- Plain bearing at each end of a small wheel's roller. It turns with the roller on a fixed steel pin, 2 mm thick.
- Datum: the end face of the roller's tube, measured outwards. The tube's bore is 9.0 mm there and narrows inwards by 0.01 mm a millimetre on the radius; its end is 10.5 mm across.
- A fixed plastic lug stands at 2.3 mm. The roller needs a little end play and must not rub on it over a large face.
- Beyond the tube's end nothing may be thicker than 11 mm, or it touches the floor.
- Load: 4 N a roller, nearly all on one bush when the roller runs on its end; up to 3 N endwise. While the wheel turns, its nine rollers carry it in turn. In diagonal driving two wheels stand still, and one roller of each carries without a pause, at up to about 1,300 rpm on 9 V. In sideways driving up to about 1,750 rpm with the motors on 6 V and 2,600 rpm on 9 V, the most they may get; never greased.
- Assembled by pressing, without glue.
- 144,000 a year.

Running dry on steel at 144,000 a year: moulded PA6.

The bearing is 3.5 mm long with 0.2 mm of play on the pin. Its chamfers leave 2.9 mm to carry: with 4 N on 2 × 2.9 mm the pressure is 0.7 MPa. At 2,600 rpm the 2.2 mm bore slides at 0.30 m/s. Multiplied, that is 0.21 MPa·m/s, about twice what dry nylon bears without a pause. But each roller carries for only a ninth of the wheel's turn, so the mean is about 0.02 MPa·m/s, a mild duty.

Diagonal driving is harder, as the roller under a standing wheel gets no pause. On its end at 1,300 rpm the bore slides at 0.15 m/s, which makes 0.10 MPa·m/s, about all that dry nylon bears. That leaves no reserve: for long diagonal runs on 9 V the bush must be moulded from PA6 with 20% PTFE, which bears several times as much dry.

A spigot, 9.2 mm thick and 2.5 mm long, presses 0.2 mm tight into the tube. A deep groove separates it from the bearing's hub, so its 0.7 mm wall can give and the squeeze doesn't close the bore.

A collar of 9.8 mm stops on the tube's end. Outside it a 10.4 mm flange covers the joint and stays clear of the floor.

Only a small boss, 4.6 mm across and 0.2 mm high, faces the lug, so friction acts near the axis. It ends at 2.0 mm, which leaves 0.3 mm to the lug at each end, so 0.6 mm of end play for the roller. The lug also keeps the bush from working out.

The part in CadQuery (millimetres):

```python
"""Roller bush. The collar's shoulder, which stops on the core's end, lies on z = 0; the bush turns on the pin."""

import cadquery as cq

CORE_BORE, CORE_SLOPE = 9, 0.01  # the bore at its ends, and its draft
SPIGOT_L, SPIGOT_PRESS, SPIGOT_WALL = 2.5, 0.2, 0.7  # each bush is pressed into the core up to its collar, and the lug keeps it there
COLLAR_D, COLLAR_L = 9.8, 0.8
BUSH_D, BUSH_T = 10.4, 1
THRUST_D, THRUST_L = 4.6, 0.2  # the boss that bears on the wheel's lug
BEARING_D, BEARING_L, BEARING_PLAY = 3.8, 3.5, 0.2
BUSH_L = COLLAR_L + BUSH_T + THRUST_L
PIN_D = 2

spigot, bore, hub = (CORE_BORE + SPIGOT_PRESS) / 2, (PIN_D + BEARING_PLAY) / 2, BEARING_D / 2
hollow, face, foot = spigot - SPIGOT_WALL, COLLAR_L + BUSH_T, BUSH_L - BEARING_L
section = [
    (bore, BUSH_L - 0.3), (bore + 0.3, BUSH_L), (THRUST_D / 2, BUSH_L), (THRUST_D / 2 + THRUST_L, face), (BUSH_D / 2 - 0.05, face), (BUSH_D / 2, COLLAR_L),
    (COLLAR_D / 2, COLLAR_L), (COLLAR_D / 2 - 0.02, 0), (spigot, 0), (spigot - CORE_SLOPE * (SPIGOT_L - 0.5), 0.5 - SPIGOT_L), (spigot - 0.25, -SPIGOT_L), (hollow, -SPIGOT_L),
    (hollow - 0.05, COLLAR_L), (hub + 0.05, COLLAR_L), (hub, foot), (bore + 0.3, foot), (bore, foot + 0.3),
]
bush = (
    cq.Workplane("XZ")
    .polyline(section)
    .close()
    .revolve(360, (0, 0, 0), (0, 1, 0))
    .edges("%CIRCLE")
    .edges(cq.selectors.RadiusNthSelector(-2))  # the rim of the outer face
    .fillet(0.4)
)

result = bush
```
